- Carries a plastic rider that takes the slack out of a roller chain. Two chains, one bracket each: 600 a year.
- Datum: the rear face of an upright steel plate, and two M6 threads in it, one 22 mm above the other.
- The chains run 40 and 70 mm behind the plate. The rider is 20 mm wide, centred on its chain, with two M5 threads 24 mm apart, one above the other, in its flat back.
- With a new chain the rider's back stands 28 mm to the right of the M6 threads. It must be able to follow the strand 32 mm further.
- The longer chain measures 781 mm. Its shafts are 295 mm apart, and the rider touches it 85 mm from one of them.
- The strand is the slack one and carries no drive torque, but it shakes.
- Bearing flanges leave 55 mm of height.
- Inside a cabinet, dry.

The rider has to stand off a plate and creep after a stretching chain, so the bracket is an angle: one leg slides on the plate, the other carries the rider.

The sliding leg has two slots, each with 35 mm of travel, of which 32 mm lie toward the chain. Pushed in that far, the rider takes up 32² / 2 × (1/210 + 1/85) = 8.5 mm, about 1.1 % of the longer chain. Two slots, 22 mm apart, also keep the bracket from turning when the chain shakes.

The other leg reaches 80 mm behind the plate and has two pairs of holes, 40 and 70 mm out. One pair is always empty, but the same bracket then serves both chains.

At 44 mm it fits the height between the flanges. As the slack strand pulls little, 3 mm sheet is used. DC01 bends well, and zinc is enough protection in a dry cabinet. Laser and one bend make it without tooling.

The model, in OpenSCAD:

```openscad
// Rider bracket. The plate's rear face is y = BACK, and the rider's back x = 0.
// With a new chain the M6 threads stand at x = -28; z = 0 is midway between them.

$fn = 96;
eps = 0.01;

PLATE_Y = 100;
PLATE_T = 10;
BACK = PLATE_Y + PLATE_T;
CLEAR_5 = 5.5;
CLEAR_6 = 6.6;

DRIVE_CHAIN_Y = 150;
JAW_CHAIN_Y = 180;
BRACKET_T = 3;  // thickness of the sheet
BRACKET_W = 44;
BEND_R = BRACKET_T;  // inside the bend
RIDER_SLOT = 35;
// heights on their brackets
RIDER_SCREWS = [-12, 12];
RIDER_SLOTS = [-11, 11];

function arc(r, from, to, about) =
    let (steps = $fn / 4)
    [for (i = [0:steps])
        let (angle = from + (to - from) * i / steps)
        about + r * [cos(angle), sin(angle)]];

// The section of the bent sheet.
module folded() {
    left = -36 - RIDER_SLOT;
    top = JAW_CHAIN_Y + 10;
    outer_r = BEND_R + BRACKET_T;
    bend = [-outer_r, BACK + outer_r];

    polygon(concat(
        [[left, BACK]],
        arc(outer_r, 270, 360, bend),
        [[0, top], [-BRACKET_T, top]],
        arc(BEND_R, 360, 270, bend),
        [[left, BACK + BRACKET_T]]
    ));
}

module slot(z) {
    translate([0, BACK + BRACKET_T + eps, 0])
        rotate([90, 0, 0])
            linear_extrude(BRACKET_T + 2 * eps)
                hull()
                    for (x = [-25 - RIDER_SLOT, -25])
                        translate([x, z]) circle(d = CLEAR_6);
}

module screw_hole(y, z) {
    translate([-BRACKET_T - eps, y, z])
        rotate([0, 90, 0])
            cylinder(d = CLEAR_5, h = BRACKET_T + 2 * eps);
}

module bracket() {
    difference() {
        translate([0, 0, -BRACKET_W / 2])
            linear_extrude(BRACKET_W) folded();
        for (z = RIDER_SLOTS)
            slot(z);
        for (y = [DRIVE_CHAIN_Y, JAW_CHAIN_Y], z = RIDER_SCREWS)
            screw_hole(y, z);
    }
}

bracket();
```
